Body of a 200 g wedge combat robot. x runs rearward from the wedge's back, y from the middle, z from the belly, in mm.

- Tip: butts at x −53, 88.7 wide, 7.0 high; slope 14.8°, sides 9.8°. Three dovetail keys, pitch 28, 9 long, 10 to 14 wide, 3.6 high.
- Gearmotors: axis x 17.75, z 12; cans 12 x 10 at |y| 13.5 to 28.5. Clamp ears 27 x 8 x 4.6 at |y| 20, screws 19.2 apart.
- Tyres: 29 across, from |y| 38.5.
- Lid: 35.1 x 57 at z 18; screws 24 x 48.5; 3 mm peg at (30.5, 17.5); pocket underneath, 16.4 x 53 and 1.4 deep, over the motors' saddles.
- Board: 28 x 26, centre x 18.7, underside z 5.6. Its pigtail passes into the battery's bay, socket first, 6.4 x 4 in section.
- Battery: 60 x 12.5 x 11.5, from below, with a foam pad ahead of it, 3 thick and squeezed to 2. Hatch 1.8 thick, x −17.3 to −1.2, |y| to 47.8; arm to x −38.8 at y 26.2 to 39.8; tongues y ±21; screws (−21, −35), (−21, 0), (−30, 22.5).

Knocks: 50 N. It mustn't rest on its tail. Two yearly.

One piece carries everything, so a knock on the nose crosses no screwed joint in the body. At two a year I print it in PETG, belly down, at 70% infill for weight, and so for grip.

The ramp rises from 7 to 21 over 53. Behind it stands a box 57 wide with solid sides 14.5 thick, which hold the saddles for the cans and the lid's screws. The room between them, 33.5 x 28, takes the board.

The battery bay is 94 x 14.5 x 14. A 1.5 chamfer along its front upper edge keeps 3 of ramp above the pack. A rib stops the pack's end.

The clamp seats are 5.0 deep, 0.4 more than the ears, so the screws squeeze the can and not the wall. Seats that face down close in on their screw holes by two bridged layers, so they need no support.

The bumper's ridge stands 10.5 behind the box at half height, and the robot topples off it.

The model, in CadQuery:

```python
"""Chassis."""

import math

import cadquery as cq

HEIGHT = 21
FIT = 0.2  # play a side between printed pieces
LEAD_IN = 0.4
LAYER = 0.2  # of the prints: the slope is drawn plain, and its layers make the fine steps across it
WEDGE_L = 78
TIP_L = 25
RAMP_L = WEDGE_L - TIP_L
BACK_W = 107
EDGE_W = 80
EDGE_T = 2 * LAYER
KEYS, KEY_PITCH = 3, 28  # dovetails under the ramp hold the tip
KEY_L, KEY_NECK, KEY_HEAD, KEY_H = 9, 10, 14, 3.6
BOX_L, BOX_W = 35.5, 57
WALL, FLOOR = 2, 1.6
BUMPER_W, BUMPER_L, BUMPER_H = 74, 10.5, 20.4
BUMPER_LAND = 0.5  # one bead in place of a knife edge
LID_T = 3
RIM_Z = HEIGHT - LID_T
PEG_AT, PEG_D, PEG_H = (30.5, 17.5), 3, 2.4  # under one corner, so that the lid seats only with its window over the switch
LID_SCREW_DX, LID_SCREW_DY = 24, 48.5
LID_SCREW_PROUD = 7
LID_SCREW_L = 20
LID_PILOT = 2.4  # in lid and wall alike: the heads stand proud, so the thread holds the lid
ROOM_L, ROOM_W = BOX_L - WALL, 28  # between solid sides, which take the motors and the screws
LID_SCREWS = [(BOX_L / 2 + i * LID_SCREW_DX / 2, j * LID_SCREW_DY / 2) for i in (-1, 1) for j in (-1, 1)]
MOTOR_W, MOTOR_H = 12, 10
AXLE_X, AXLE_Z = BOX_L / 2, 12
SADDLE_SPAN, SADDLE_T = 15.6, 2.2  # over the can's upper flat
SLOT_H, SLOT_CHAMFER = 15, 1.6  # the slot under the saddle leaves the can to bear on its two round shoulders
EAR_L, EAR_W, EAR_T, EAR_R = 27, 8, 4.6, 2
CLAMP_GAP = 0.4  # stays open over the ears, so that the screws' pull, about 100 N each, goes into the can
CLAMP_SCREW_DX = 19.2
CLAMP_SCREW_Y = 20
CLAMP_SCREW_L = 12
CLAMP_PILOT = 2
BATTERY_L = 60
BATTERY_PLAY = 0.5  # at each end
BAY_BACK, BAY_L, BAY_W, BAY_H = -2, 14.5, 94, 14  # takes a pack that is 0.5 over size each way; the cells swell toward the foam
BAY_CHAMFER = 1.5  # over the foam, so that the ramp is 3 thick or more above the pack
BAY_FRONT = BAY_BACK - BAY_L
BATTERY_Y = BATTERY_PLAY + (BATTERY_L - BAY_W) / 2
ARM_FRONT, ARM_Y, ARM_W, ARM_H = -38, 33, 12, 8.6
STOP_RIB_L, STOP_RIB_T = 4.5, 2  # end stop of the pack, on the bay's front wall
WAY_Z, WAY_W, WAY_H = 6.6, 7, 7  # slanting way of the board's pigtail into the bay, through which its socket passes
HATCH_T, HATCH_BEVEL = 1.8, 1
TONGUE_DY, TONGUE_W, TONGUE_L, TONGUE_T = 42, 10, 2, 2.6
TAB_T, TAB_W, TAB_REACH = 3, 10, 4.5  # the reach is from the bay's wall to the screw
TABS = [((BAY_FRONT - TAB_REACH, -35), 0), ((BAY_FRONT - TAB_REACH, 0), 0), ((-30, ARM_Y - ARM_W / 2 - TAB_REACH), 90)]  # screw and turn
HATCH_SCREW_L = 8
INSERT_D = 3.5
BOARD_X = 18.7
BOARD_Z = 5.6
BOARD_L = 28
BOARD_W = 26
BOARD_T = 1.6
BOARD_TOP = BOARD_Z + BOARD_T
BOARD_SCREWS = [(-11, -10), (11, 10)]
STANDOFF_D = 5.4
TAPPING_PILOT = 1.75
BOARD_NESTS, NEST_W = [(-BOARD_L / 2, BOARD_W / 2), (BOARD_L / 2, -BOARD_W / 2)], 5  # locate the other two corners
ON_BASE = (True, True, False)


def wedge_height(x):
    return HEIGHT + (HEIGHT - EDGE_T) * x / WEDGE_L


def wedge_half_width(x):
    return (BACK_W + (BACK_W - EDGE_W) * x / WEDGE_L) / 2


def pin_row(ways, pitch):
    return [(k - (ways - 1) / 2) * pitch for k in range(ways)]


def wedge(front, back):
    """The stretch of the wedge between two stations."""
    plan = (
        cq.Workplane("XY")
        .polyline([(x, side * wedge_half_width(x)) for x, side in ((front, -1), (back, -1), (back, 1), (front, 1))])
        .close()
        .extrude(HEIGHT)
    )
    return (
        cq.Workplane("XZ")
        .polyline([(front, 0), (back, 0), (back, wedge_height(back)), (front, wedge_height(front))])
        .close()
        .extrude(BACK_W / 2, both=True)
        .intersect(plan)
    )


def can_section(width=MOTOR_W, height=MOTOR_H):
    """An N20 can, round with two flats."""
    r, h = width / 2, height / 2
    flat = math.sqrt(r**2 - h**2)
    return (
        cq.Workplane("XZ", origin=(AXLE_X, 0, AXLE_Z))
        .moveTo(-flat, -h)
        .lineTo(flat, -h)
        .threePointArc((r, 0), (flat, h))
        .lineTo(-flat, h)
        .threePointArc((-r, 0), (-flat, -h))
        .close()
    )


def hatch_blank(play=0):
    """A plate whose bevelled sides bear on the bay's walls under a knock, and the blocks for its tabs."""
    grown = HATCH_BEVEL - play
    arm = cq.Workplane("XY", origin=((ARM_FRONT + BAY_BACK) / 2, ARM_Y, 0)).box(
        BAY_BACK - ARM_FRONT + 2 * grown, ARM_W + 2 * grown, HATCH_T, centered=ON_BASE
    )
    blank = (
        cq.Workplane("XY", origin=(BAY_BACK - BAY_L / 2, 0, 0))
        .box(BAY_L + 2 * grown, BAY_W + 2 * grown, HATCH_T, centered=ON_BASE)
        .union(arm)
        .faces(">Z")
        .edges()
        .chamfer(HATCH_BEVEL)
    )
    block = (
        cq.Workplane("XY", origin=(TAB_W / 4, 0, 0))
        .box(1.5 * TAB_W + 2 * (FIT - play), TAB_W + 2 * (FIT - play), TAB_T, centered=ON_BASE)
        .edges("|Z")
        .fillet(TAB_W / 4 - play)
    )
    for at, turn in TABS:
        blank = blank.union(block.rotate((0, 0, 0), (0, 0, 1), turn).translate((*at, 0)))
    return blank


def bridge_steps(span, hole):
    """Over a seat's roof, which spans along y: two layers that close in on a hole by straight bridges, one each way."""
    return (
        cq.Workplane("XY")
        .box(hole + FIT, span, LAYER, centered=ON_BASE)
        .union(cq.Workplane("XY").box(hole + FIT, hole + FIT, 2 * LAYER, centered=ON_BASE))
    )


def battery_stop():
    """A rib that grows out of the bay's front wall at 45 degrees, with a lead-in for the pack."""
    foot = HATCH_T + 2 * FIT
    return (
        cq.Workplane("XZ", origin=(BAY_FRONT, BATTERY_Y + BATTERY_L / 2 + BATTERY_PLAY, 0))
        .polyline([(-WALL, foot - WALL), (STOP_RIB_L, foot + STOP_RIB_L), (STOP_RIB_L, BAY_H), (-WALL, BAY_H)])
        .close()
        .extrude(-STOP_RIB_T)
        .faces("<Y")
        .edges("<Z")
        .chamfer(2 * LEAD_IN)
    )


# Ramp, box and the bumper whose ridge tips the robot off its tail
bumper = (
    cq.Workplane("XZ", origin=(BOX_L, 0, 0))
    .polyline([(0, 0), (BUMPER_LAND, 0), (BUMPER_L, BUMPER_H / 2), (BUMPER_LAND, BUMPER_H), (0, BUMPER_H)])
    .close()
    .extrude(BUMPER_W / 2, both=True)
)
chassis = (
    wedge(-RAMP_L, 0)
    .union(cq.Workplane("XY", origin=(BOX_L / 2, 0, 0)).box(BOX_L, BOX_W, RIM_Z, centered=ON_BASE))
    .union(bumper)
)

# The room in the box, and the holes for the lid's screws and peg
chassis = (
    chassis.cut(cq.Workplane("XY", origin=(ROOM_L / 2, 0, FLOOR)).box(ROOM_L, ROOM_W, HEIGHT, centered=ON_BASE))
    .copyWorkplane(cq.Workplane("XY", origin=(0, 0, RIM_Z)))
    .pushPoints(LID_SCREWS)
    .cskHole(LID_PILOT, LID_PILOT + LEAD_IN, 90, LID_SCREW_L - LID_SCREW_PROUD - LID_T + 1)
    .copyWorkplane(cq.Workplane("XY", origin=(0, 0, RIM_Z)))
    .pushPoints([PEG_AT])
    .cskHole(PEG_D + 2 * FIT, PEG_D + 2 * FIT + 2 * LEAD_IN, 90, PEG_H + 2 * FIT)
)

# Motor saddles, whose roofs take a knock on a wheel; the gearbox's upper corners stop on the wall beside them
roof_end, slot = BOX_W / 2 - WALL - FIT, MOTOR_W + 2 * FIT
saddles = (
    cq.Workplane("XY", origin=(AXLE_X, 0, AXLE_Z))
    .pushPoints([(0, y) for y in pin_row(2, ROOM_W / 2 + roof_end)])
    .box(SADDLE_SPAN, roof_end - ROOM_W / 2, MOTOR_H / 2 + SADDLE_T, centered=ON_BASE)
)
way_in = (
    cq.Workplane("XY", origin=(AXLE_X, 0, 0))
    .pushPoints([(0, y) for y in pin_row(2, (BOX_W + ROOM_W) / 2)])
    .box(slot, (BOX_W - ROOM_W) / 2, SLOT_H, centered=ON_BASE)
    .edges("|Y and >Z")
    .chamfer(SLOT_CHAMFER)
)
chassis = (
    chassis.union(saddles)
    .cut(way_in)
    .cut(can_section(MOTOR_W, MOTOR_H + 2 * FIT).extrude(BOX_W / 2, both=True))
    .edges("|Z")
    .filter(lambda e: abs(abs(e.Center().x - AXLE_X) - slot / 2) + abs(abs(e.Center().y) - BOX_W / 2) < 0.01)
    .chamfer(LEAD_IN)
)

# Seats of the clamps' ears, and the pilots of their screws
ear_seats = (
    cq.Workplane("XY", origin=(AXLE_X, 0, 0))
    .pushPoints([(0, -CLAMP_SCREW_Y), (0, CLAMP_SCREW_Y)])
    .box(EAR_L + 2 * FIT, EAR_W + 2 * FIT, EAR_T + CLAMP_GAP, centered=ON_BASE)
    .edges("|Z")
    .fillet(EAR_R + FIT)
)
chassis = chassis.cut(ear_seats)
clamp_pilot = bridge_steps(EAR_W + 2 * FIT, CLAMP_PILOT).union(
    cq.Workplane("XY").circle(CLAMP_PILOT / 2).extrude(CLAMP_SCREW_L - EAR_T + 1)
)
for x in pin_row(2, CLAMP_SCREW_DX):
    for y in pin_row(2, 2 * CLAMP_SCREW_Y):
        chassis = chassis.cut(clamp_pilot.translate((AXLE_X + x, y, EAR_T + CLAMP_GAP)))

# Standoffs of the board, and its corner nests with their lead-in
board_floor = cq.Workplane("XY", origin=(BOARD_X, 0, FLOOR))
board_room = (
    cq.Workplane("XY", origin=(BOARD_X, 0, BOARD_Z))
    .rect(BOARD_L + 2 * FIT, BOARD_W + 2 * FIT)
    .workplane(offset=BOARD_T)
    .rect(BOARD_L + 2 * (FIT + LEAD_IN), BOARD_W + 2 * (FIT + LEAD_IN))
    .loft()
)
chassis = (
    chassis.union(board_floor.pushPoints(BOARD_SCREWS).circle(STANDOFF_D / 2).extrude(BOARD_Z - FLOOR))
    .union(
        cq.Workplane("XY", origin=(BOARD_X, 0, FLOOR))
        .pushPoints(BOARD_NESTS)
        .box(NEST_W, NEST_W, BOARD_TOP - FIT - FLOOR, centered=ON_BASE)
    )
    .cut(board_room)
    .copyWorkplane(cq.Workplane("XY", origin=(BOARD_X, 0, BOARD_Z)))
    .pushPoints(BOARD_SCREWS)
    .cskHole(TAPPING_PILOT, TAPPING_PILOT + 2 * LEAD_IN, 90, BOARD_Z)
)

# Battery bay with the pack's end stop, and the arm
bay = (
    cq.Workplane("XY", origin=(BAY_BACK - BAY_L / 2, 0, 0))
    .box(BAY_L, BAY_W, BAY_H, centered=ON_BASE)
    .edges(">Z and <X")
    .chamfer(BAY_CHAMFER)
)
arm = (
    cq.Workplane("XY", origin=((ARM_FRONT + BAY_FRONT) / 2, ARM_Y, 0))
    .box(BAY_FRONT - ARM_FRONT, ARM_W, ARM_H, centered=ON_BASE)
    .edges(">Z and <X")
    .chamfer(BAY_CHAMFER)
)
chassis = chassis.cut(bay).union(battery_stop()).cut(arm)

# The pigtail's way: an open corner of the room, then through the bay's back wall
room_corner = (
    cq.Workplane("XY", origin=(0, ROOM_W / 2, WAY_Z))
    .polyline([(0, 0), (WAY_W, 0), (0, WAY_W)])
    .close()
    .extrude(RIM_Z - WAY_Z)
)
way = (
    cq.Workplane("XY", origin=(0, ROOM_W / 2, WAY_Z))
    .polyline([(0, 0), (0, WAY_W), (BAY_BACK, WAY_W - BAY_BACK), (BAY_BACK, -BAY_BACK)])
    .close()
    .extrude(WAY_H)
)
chassis = chassis.cut(room_corner).cut(way)

# Hatch seat, slots in which the tongues swing, and insert holes
chassis = chassis.cut(hatch_blank())
tip, top = TONGUE_L + FIT, TONGUE_T + 3 * FIT
for y in pin_row(2, TONGUE_DY):
    chassis = chassis.cut(
        cq.Workplane("XZ", origin=(BAY_BACK + HATCH_BEVEL, y, 0))
        .polyline([(-HATCH_BEVEL, 0), (0, 0), (tip, tip), (tip, top), (-HATCH_BEVEL, top)])
        .close()
        .extrude(TONGUE_W / 2 + FIT, both=True)
    )
insert_hole = bridge_steps(TAB_W + 2 * FIT, INSERT_D).union(
    cq.Workplane("XY").circle(INSERT_D / 2).extrude(HATCH_SCREW_L + 1 - TAB_T)
)
for at, turn in TABS:
    chassis = chassis.cut(insert_hole.rotate((0, 0, 0), (0, 0, 1), turn).translate((*at, TAB_T)))

# Pockets for the tip's keys; the glue fills the play while both lie on a flat plate
neck, head = KEY_NECK / 2 + FIT, KEY_HEAD / 2 + FIT
for y in pin_row(KEYS, KEY_PITCH):
    chassis = chassis.cut(
        cq.Workplane("XY", origin=(-RAMP_L, y, 0))
        .polyline([(0, -neck), (KEY_L + FIT, -head), (KEY_L + FIT, head), (0, neck)])
        .close()
        .extrude(KEY_H + LAYER)
    )

result = chassis
```
